- The visible body of a toy robot that should look modelled from soft, matt dough. It is fitted from above over a hard plastic core.
- Heights are from the table, radii from the vertical axis (mm).
- Core: radius 16.3 at height 18.8, sloping in to 15.1 at 19.8, then a cone leaning 6.5° to 12.5 at 42.2.
- Bottom ring: meets it at 18.8, outer radius 18.2. Collar: sits on it at 42.2, radius 12.5 to 15.7.
- Winding shaft: 2.0 thick, leaves the left side at height 21.7, 2.4 forward of the middle; its knob is already on. Keep 1 clear.
- Three trim pieces with tapered keys, upright, 9 × 4 at the root, 2.6 deep, 10° a side: left and right at height 35.3, front at 30.0.
- Handled by children; 100,000 a year.

Cured EVA foam gives the matt, soft look in its own colour, without paint, and weighs little. The wall is 3.0 mm, the least our foam tools fill reliably. It follows the core's cone, so the outside leans 6.5° as well and runs from 18.2 mm radius at the ring to 15.5 at the collar. The bore's foot follows the core's sloping shoulder, which sets the height; only this last millimetre is thinner, 1.9 mm at the edge.

A round hole for the shaft could not pass the knob. I cut a slot 4 mm wide, open at the bottom and ending at height 23.7. The torso drops over the shaft and clears it by 1 mm.

The keys get windows right through the wall, 0.15 mm larger than their roots and with the same 10° taper. They centre the trim while the adhesive grips. Slides form the windows, and the core of the mould forms the bore and the slot.

The part in OpenSCAD (millimetres):

```openscad
// Torso.

$fn = 96;

FIT = 0.15;
SLIP = 0.05;  // the least step or gap
LEAD_IN = 0.3;
ARBOR_AT = [-2.4, 21.7];
ARBOR_D = 2.0;
TORSO_FROM = 18.8;
TORSO_TO = 42.2;
TORSO_R = 18.2;
TORSO_LEAN = 6.5;
DOUGH_WALL = 3.0;
SHAFT_GAP = 1.0;
SKIRT_R = 16.3;
SKIRT_SLOPE = 1.0;

function torso_r(z) = TORSO_R - (z - TORSO_FROM) * tan(TORSO_LEAN);

function core_r(z) = torso_r(z) - DOUGH_WALL;

// of pads and panel, in the torso
KEY_WIDTH = 4.0;
KEY_LENGTH = 9.0;
KEY_DEPTH = 2.6;
KEY_TAPER = 10;
RING_R = 20.4;
NECK_R = core_r(TORSO_TO);
PANEL_Z = 30.0;
PAD_Z = 35.3;

// A place on a cross axis: the piece's Z lies along the robot's X.
module on_axis(at) {
    rotate([90, 0, 90]) translate(at) children();
}

module panel_place() {
    translate([0, -torso_r(PANEL_Z), PANEL_Z])
        rotate([90 - TORSO_LEAN, 0, 0])
            children();
}

module pad_place() {
    on_axis([0, PAD_Z]) children();
}

// A window for a key: widest at its root, narrowing inwards.
module key_window(root, gap = 0) {
    depth = 2 * KEY_DEPTH;
    r = (KEY_WIDTH + gap) / 2;
    hull()
        for (side = [-1, 1])
            translate([0, side * (KEY_LENGTH - KEY_WIDTH) / 2, root - depth])
                cylinder(h = depth, r1 = r - depth * tan(KEY_TAPER), r2 = r);
}

PAD_KEY = torso_r(PAD_Z - KEY_LENGTH / 2) + SLIP;
PANEL_KEY = LEAD_IN;

seat = TORSO_FROM + SKIRT_SLOPE;

difference() {
    rotate_extrude($fn = 192)
        polygon([
            [SKIRT_R, TORSO_FROM],
            [TORSO_R, TORSO_FROM],
            [torso_r(TORSO_TO), TORSO_TO],
            [NECK_R, TORSO_TO],
            [core_r(seat), seat]
        ]);

    // Gap round the winding shaft
    translate([-RING_R, 0, 0])
        rotate([90, 0, 90])
            linear_extrude(RING_R)
                hull()
                    for (side = [-1, 1])
                        translate([ARBOR_AT[0], TORSO_FROM + side * (ARBOR_AT[1] - TORSO_FROM)])
                            circle(d = ARBOR_D + 2 * SHAFT_GAP);

    // Windows for the keys of the pads and the panel
    for (angle = [0, 180])
        rotate([0, 0, angle])
            pad_place() key_window(PAD_KEY, FIT);
    panel_place() key_window(PANEL_KEY, FIT);
}
```
